Datum: the hinge shaft's axis; x outwards, y up, with the gripper shut.

- Job: one of two arms that join a gripper's flap to its hinge shaft.
- Shaft: ground, 20 mm diameter; it turns with the arm.
- Flap: an upright steel plate, 5 mm thick, whose inner face is at x = 31 and whose top edge is at y = -8. Two M8 screws, 16 mm long under the head, come through it from outside, at y = -34 and y = -91.
- Opening swings the flap's lower edge outwards and up by 44.5°.
- A fixed bar lies overhead, its underside at y = 35, and overlaps the arm's path.
- Load: 800 N up or down between shaft and flap on a normal lift, 950 N at worst.
- Outdoors, dusty.
- 1,200 a year.

The arm is a hub with a leg that lies flat behind the flap. I mill it from sawn 6061-T6 bar, 20 mm thick, so one outline forms hub and leg.

The leg is 16 mm deep, and the M8 screws reach 11 mm into it: 1.4 diameters of thread in aluminium. That is enough, as 950 N at 31 mm from the flap pulls only some 415 N on the upper screw, 71 mm above the leg's end. The 800 N acts about 23 mm from the leg's middle, making 18 N m. Beside a tapped hole that is some 36 MPa, and 43 at worst.

The upper outer corner is cut away. A square corner at (31, 19) would swing up to 35.3 mm and touch the bar at 35. The slope from the flap's top edge to the hub avoids it.

The hub is 38 mm across. An M8 set screw through its back grips the shaft, so the arm can be slid along and set before it is locked. The leg ends at y = -105, 14 mm below the lower screw. The arm is anodised.

The model, in build123d:

```python
"""Flap arm."""

from collections import namedtuple
from build123d import *

LEAD_IN, REAMING = 1, 0.15  # a bore's chamfer; what a reamer takes off a side
HINGE_V, HINGE_Z, SHAFT_D = 205, -155, 20
ARM_T, ARM_R, ARM_DROP = 20, 19, 105
FLAP_V = 236
PITCH = {3: 0.5, 4: 0.7, 5: 0.8, 6: 1, 8: 1.25, 10: 1.5, 12: 1.75, 16: 2, 20: 2.5}
TAP_DRILL = {3: 2.5, 4: 3.3, 5: 4.2, 6: 5, 8: 6.8, 10: 8.5, 12: 10.2, 16: 14, 20: 17.5}
CUT = Mode.SUBTRACT


def outline(corners, radius=0):
    """A polygon with round corners; a third number at a corner is its own radius."""
    with BuildSketch() as sketch:
        Polygon(*[c[:2] for c in corners], align=None)
        for corner in corners:
            if r := corner[2] if len(corner) > 2 else radius:
                fillet(sketch.vertices().sort_by_distance((*corner[:2], 0))[0], r)
    return sketch.sketch


def turned(profile):
    """A solid of revolution about Z from corners (r, z); a third number rounds that corner."""
    with BuildPart() as spun:
        with BuildSketch(Plane.XZ):
            add(outline(profile))
        revolve(axis=Axis.Z)
    return spun.part


Holes = namedtuple("Holes", "kind places d depth sink pilot", defaults=[None, None])  # kind: tap, tap through, drill, ream, blind ream; sink: (d, depth) of a counterbore, or d of a countersink; pilot: a deeper drill before the tap or reamer
Seat = namedtuple("Seat", "place d depth cored through", defaults=[False])  # cored: the hole that the casting has there; through: with a lead-in at both ends


def pilot_depth(holes):
    return holes.pilot or (holes.depth + 3 * PITCH[holes.d] if holes.kind == "tap" else holes.depth)


def cutter(holes):
    r, deep = holes.d / 2, holes.depth
    side = [(r, 0), (r, -deep), (0, -deep)]
    if holes.kind == "tap" or holes.pilot:
        core, end = TAP_DRILL[holes.d] / 2 if holes.kind == "tap" else r - REAMING, pilot_depth(holes)
        side = [(r, 0), (r, -deep), (core, -deep), (core, -end), (0, -end - 0.6 * core)]
    elif holes.kind == "blind ream":
        side[-1] = (0, -deep - 0.6 * r)
    if isinstance(holes.sink, tuple):
        side = [(holes.sink[0] / 2, 0), (holes.sink[0] / 2, -holes.sink[1]), (r, -holes.sink[1])] + side[1:]
    elif holes.sink:
        side = [(holes.sink / 2, 0), (r, r - holes.sink / 2)] + side[1:]
    return turned([(0, 0.5), (side[0][0], 0.5), *side])


def cut_holes(table):
    for holes in table:
        with Locations(*holes.places):
            add(cutter(holes), mode=CUT)


def cut_seats(table):
    for seat in table:
        r, deep = seat.d / 2, seat.depth
        end = [(r, LEAD_IN - deep), (r + LEAD_IN, -deep), (r + LEAD_IN, -deep - 1), (0, -deep - 1)] if seat.through else [(r, -deep), (0, -deep)]
        with Locations(seat.place):
            add(turned([(0, 1), (r + LEAD_IN, 1), (r + LEAD_IN, 0), (r, -LEAD_IN), *end]), mode=CUT)


ARM_SCREW_Z = (HINGE_Z - 34, HINGE_Z - ARM_DROP + 14)
ARM_FACE = FLAP_V - HINGE_V
ARM_HOLES = [Holes("tap through", [Pos(ARM_FACE, z - HINGE_Z, 0) * Rot(0, 90, 0) for z in ARM_SCREW_Z], 8, 16), Holes("tap through", [Pos(-ARM_R, 0, 0) * Rot(0, -90, 0)], 8, ARM_R - 8)]
ARM_SEAT = Seat(Pos(0, 0, ARM_T / 2), SHAFT_D, ARM_T + 1, 0)


def arm_outline():
    return outline([(-ARM_R, ARM_R, 13), (-ARM_R, -ARM_R, 13), (ARM_FACE - 16, -ARM_R - 4, 6), (ARM_FACE - 16, -ARM_DROP, 3), (ARM_FACE, -ARM_DROP, 1), (ARM_FACE, -8, 3), (ARM_R - 4, ARM_R, 13)])


shape = arm_outline()
thick = ARM_T
seats = [ARM_SEAT]
holes = ARM_HOLES

with BuildPart() as block:
    extrude(shape, thick / 2, both=True)
    cut_seats(seats)
    cut_holes(holes)

result = block.part
```
